- Couples 1.5 kW at 13.56 MHz through a quartz window into the oxygen plasma below it.
- Datum: the centre of a quartz insulating plate, its top at z = 0. The coil stands on this plate.
- Terminals: two compression fittings for 6 mm tube, opening downward at x = ±60, y = -15 mm. They pass both current and water. The tube enters at z = 147 mm and stops at z = 159 mm.
- Room: an earthed copper screen surrounds the coil, 294 mm inside along x and 162 mm along y.
- The coil comes and goes with the box that holds the terminals, straight up and down.
- Cooling: 6 l/min of water at 20 °C from a 4 bar supply. The same water then cools the chamber lid.
- Surroundings: air at room pressure.
- 50 a year.

The coil must carry radio-frequency current and cooling water at once, so it is one length of copper tube, 6 mm outside with a 0.5 mm wall, bent on a 15 mm radius. It has no joint between the terminals that could leak. At 13.56 MHz the current keeps to about the outer 0.02 mm, so a thicker wall would carry no more.

Water decides the bore. All 6 l/min would run at 5.1 m/s through 5 mm. That is about twice the 2.4 m/s usually allowed in copper tube, and can erode the thin wall at the bends until it leaks among live parts.

So the designer of the water hoses is asked for a throttled bypass between the two at the terminals' box, to take 3.2 of the 6 l/min. The coil must not run without it. The other 2.8 l/min run through the coil at 2.4 m/s; the lid still gets all 6. Over 2.3 m of tube that costs about 0.03 × 2.3 / 0.005 × ½ × 1000 × 2.4² = 0.4 bar, and the bends add to that; the rest of the 4 bar is left for the lid. Even if all 1.5 kW stayed in the coil, its water would warm by only 1500 / (0.0467 × 4190) = 7.7 K.

Three turns, 254 × 116 mm outside, stay at least 20 mm from the screen's side walls. They rise 14 mm a turn. Both ends turn inward and straight up into the terminals.

Gold plating, 2 µm, keeps the surface from tarnishing; 3 µm of nickel under it keeps the gold from diffusing into the copper. It must be electroless nickel with at least 11% phosphorus, which is not magnetic. Ordinary nickel plate is, and would crowd the current into the plating, where it heats the coil instead of the plasma.

The part in CadQuery (millimetres):

```python
"""Plasma coil."""

import math

import cadquery as cq

SLIT_Z = 1128
RIM_Z = SLIT_Z + 52
LID_T = 60
PLASMA_SEAT_Z = 1174
PLASMA_WINDOW_T = 19
PLASMA_FLOOR_Z = PLASMA_SEAT_Z + PLASMA_WINDOW_T
INSULATOR_T = 3
COIL_D, COIL_WALL, COIL_ENDS, COIL_NUT, COIL_GRIP = 6, 0.5, [(60, -15), (-60, -15)], (14, 24), 12  # its bore passes 2.8 of the lid's 6 l/min, a bypass the rest
CLAMP_T = 8
SHIELD_T = 1
PLASMA_BOX_H = 120


def bent_path(points, r):
    points = [cq.Vector(*p) for p in points]
    edges, start = [], points[0]
    for before, corner, after in zip(points, points[1:], points[2:]):
        u, v = (before - corner).normalized(), (after - corner).normalized()
        half = u.getAngle(v) / 2
        setback = r / math.tan(half)
        bend_start, bend_end = corner + u * setback, corner + v * setback
        bend_mid = corner + (u + v).normalized() * (r / math.sin(half) - r)
        edges.append(cq.Edge.makeLine(start, bend_start))
        edges.append(cq.Edge.makeThreePointArc(bend_start, bend_mid, bend_end))
        start = bend_end
    edges.append(cq.Edge.makeLine(start, points[-1]))
    return cq.Wire.assembleEdges(edges)


def pipe(points, d, wall, r):
    direction = cq.Vector(*points[1]) - cq.Vector(*points[0])
    return (
        cq.Workplane(cq.Plane(origin=points[0], normal=direction))
        .circle(d / 2)
        .circle(d / 2 - wall)
        .sweep(bent_path(points, r), transition="transformed")
    )


def coil_way():
    corners, (start, end) = [(124, -55), (124, 55), (-124, 55), (-124, -55)], COIL_ENDS
    top = RIM_Z + LID_T + CLAMP_T + PLASMA_BOX_H - COIL_NUT[1] + COIL_GRIP - PLASMA_FLOOR_Z - SHIELD_T - INSULATOR_T
    turns = [(x, y, 3 + 14 * k) for k in range(3) for x, y in corners]
    return [(*start, top), (*start, 3), (start[0], -55, 3), *turns, (end[0], -55, 31), (*end, 31), (*end, top)], COIL_D, COIL_WALL, 15


# Three turns of cooled tube, plated with electroless nickel (at least 11% phosphorus, not magnetic), then gold
result = pipe(*coil_way())
```
